- Tube of a hydraulic cylinder that balances a robot's arm; 400 a year.
- Datum along the axis: rear pivot pin. The tube runs from 88 to 462 mm.
- Rear plug: thread M84 x 2, reaching to 110 mm, shoulder on the tube's end.
- Front head: thread M100 x 2 from 426 mm, then a Ø94 socket from 448 to 462 mm, sealed by an O-ring 89 x 3.
- Piston: Ø80 with a rubber seal. Its rear end moves from 115 to 392 mm, and its seal runs 23 mm ahead of that end.
- Oil between piston and head: 195 bar at most; axial pull 73.5 kN.
- Behind the piston is air, which must breathe through an M14 x 1.5 filter plug, flush with the underside.
- Dusty, hosed down.

Cylinder tube in S355 is close to size as bought, so I turn the ends and grind the 80 mm bore for the piston's seal.

With 100 mm outside the wall is 10 mm. At 195 bar the bore sees 19.5 x (50² + 40²) / (50² - 40²) = 89 MPa. The thinnest place is the O-ring groove near the front end, with 4.6 mm left. The same sum gives 180 MPa there, about half the yield strength.

The front thread is cut on the full outside diameter, which keeps the wall thick under it. A short taper leads down to the Ø94 spigot that carries the groove. The rear thread is cut inside, where there is no pressure, and ends in a relief.

The breather's thread sits at 118 mm, just in front of the plug. The piston's seal never comes nearer than 138 mm, so it does not cross the hole's edge.

CAD program (build123d, mm):

```python
"""Cylinder barrel."""

import math
from collections import namedtuple
from types import SimpleNamespace as Sizes
from build123d import *

PITCH = {3: 0.5, 4: 0.7, 5: 0.8, 6: 1, 8: 1.25, 10: 1.5, 12: 1.75, 16: 2, 24: 3}
TAP_DRILL = {3: 2.5, 4: 3.3, 5: 4.2, 6: 5, 8: 6.8, 10: 8.5, 12: 10.2, 16: 14}
BARREL, BARREL_RADIUS, BARREL_BORE = (88, 462), 50, 40
HEAD = (426, 544)
SIDE = Rot(90, 0, 0)


def facing(at, way):
    """A place whose z points the given way, out of the work."""
    return Plane(at, z_dir=way).location


def outline(*corners):
    """A face in XY from corners (x, y) or (x, y, radius)."""
    clockwise = sum(a[0] * b[1] - a[1] * b[0] for a, b in zip(corners, corners[1:] + corners[:1])) < 0
    face = Face(Wire.make_polygon([c[:2] for c in corners][::-1 if clockwise else 1]))
    for x, y, radius in (c for c in corners if len(c) == 3):
        face = face.fillet_2d(radius, [face.vertices().sort_by_distance((x, y, 0))[0]])
    return face


def eased(before, corner, after):
    """Two chamfers in place of a corner's radius."""
    tip = Vector(corner[:2])
    ways = [(Vector(other[:2]) - tip).normalized() for other in (before, after)]
    half = math.radians(ways[0].get_angle(ways[1])) / 2
    first, last = (tip + way * corner[2] / math.tan(half) for way in ways)
    middle = tip + (ways[0] + ways[1]).normalized() * corner[2] * (1 / math.sin(half) - 1)
    return [(point.X, point.Y) for point in (first, middle, last)]


def spin(corners, frame=Location(), mode=Mode.ADD, arc=360):
    """Revolves corners (r, z) about the frame's z; small radii on large rings are chamfered"""
    points = []
    for before, corner, after in zip(corners[-1:] + corners[:-1], corners, corners[1:] + corners[:1]):
        points += eased(before, corner, after) if len(corner) == 3 and corner[2] < corner[0] / 12 else [corner]
    revolve(frame * SIDE * outline(*points), Axis(frame.position, Plane(frame).z_dir), arc, mode=mode)


Holes = namedtuple("Holes", "places drill depth thread length pitch reamed", defaults=(0, 0, 0, False))  # a place's -z points into the work


def tapped(places, size, length, pitch=None, depth=None):
    drill = size - pitch if pitch else TAP_DRILL[size]
    pitch = pitch or PITCH[size]
    return Holes(places, drill, depth or length + 2 * pitch, size, length, pitch)


def drill(*groups):
    for holes in groups:
        steps = [(holes.thread / 2, 0), (holes.thread / 2, -holes.length), (holes.drill / 2, -holes.length)] if holes.thread else [(holes.drill / 2, 0)]
        bit = Solid.revolve(SIDE * outline((0, 1), (steps[0][0], 1), *steps[1:], (holes.drill / 2, -holes.depth), (0, -holes.depth - 0.3 * holes.drill)), 360, Axis.Z)
        add([place * bit for place in holes.places], mode=Mode.SUBTRACT)


Turned = namedtuple("Turned", "outside inside threads", defaults=((),))  # threads: (male, diameter, pitch, from z, to z)


def make_turned(shape, *holes):
    inside = list(shape.inside) or [(0, shape.outside[0][1]), (0, shape.outside[-1][1])]
    with BuildPart() as part:
        spin(list(shape.outside) + inside[::-1])
        drill(*holes)
    return part.part


def grooved(radius, bottom, start, width):
    return [(radius, start), (bottom, start), (bottom, start + width), (radius, start + width)]


PLUG_THREAD, PLUG_END = 42, BARREL[0] + 22  # M84 x 2
SPIGOT, SOCKET_END = 47, BARREL[1] - 14
CYLINDER_BARREL = Turned([(BARREL_RADIUS - 1, BARREL[0]), (BARREL_RADIUS, BARREL[0] + 1), *grooved(BARREL_RADIUS, BARREL_RADIUS - 1.5, HEAD[0] - 6, 6), (BARREL_RADIUS, SOCKET_END - 3),
                          (SPIGOT - 0.03, SOCKET_END), *grooved(SPIGOT - 0.03, SPIGOT - 2.4, SOCKET_END + 4, 4.15), (SPIGOT - 0.03, BARREL[1] - 2), (SPIGOT - 1, BARREL[1])],
                         [(PLUG_THREAD, BARREL[0]), *grooved(PLUG_THREAD, PLUG_THREAD + 0.5, PLUG_END - 2, 6)[:3], (BARREL_BORE, PLUG_END + 4), (BARREL_BORE, BARREL[1] - 3), (BARREL_BORE + 1, BARREL[1])],
                         [(False, 2 * PLUG_THREAD, 2, BARREL[0], PLUG_END - 2), (True, 2 * BARREL_RADIUS, 2, SOCKET_END - 3, HEAD[0])])
BREATHER = Sizes(thread=14, pitch=1.5, length=8, key=8)  # the room behind the piston breathes through it, flush with the barrel's underside
BARREL_VENT = tapped([facing((0, -BARREL_RADIUS, PLUG_END + 1 + BREATHER.thread / 2), (0, -1, 0))], BREATHER.thread, BREATHER.length + 1, BREATHER.pitch)

result = make_turned(CYLINDER_BARREL, BARREL_VENT)
```
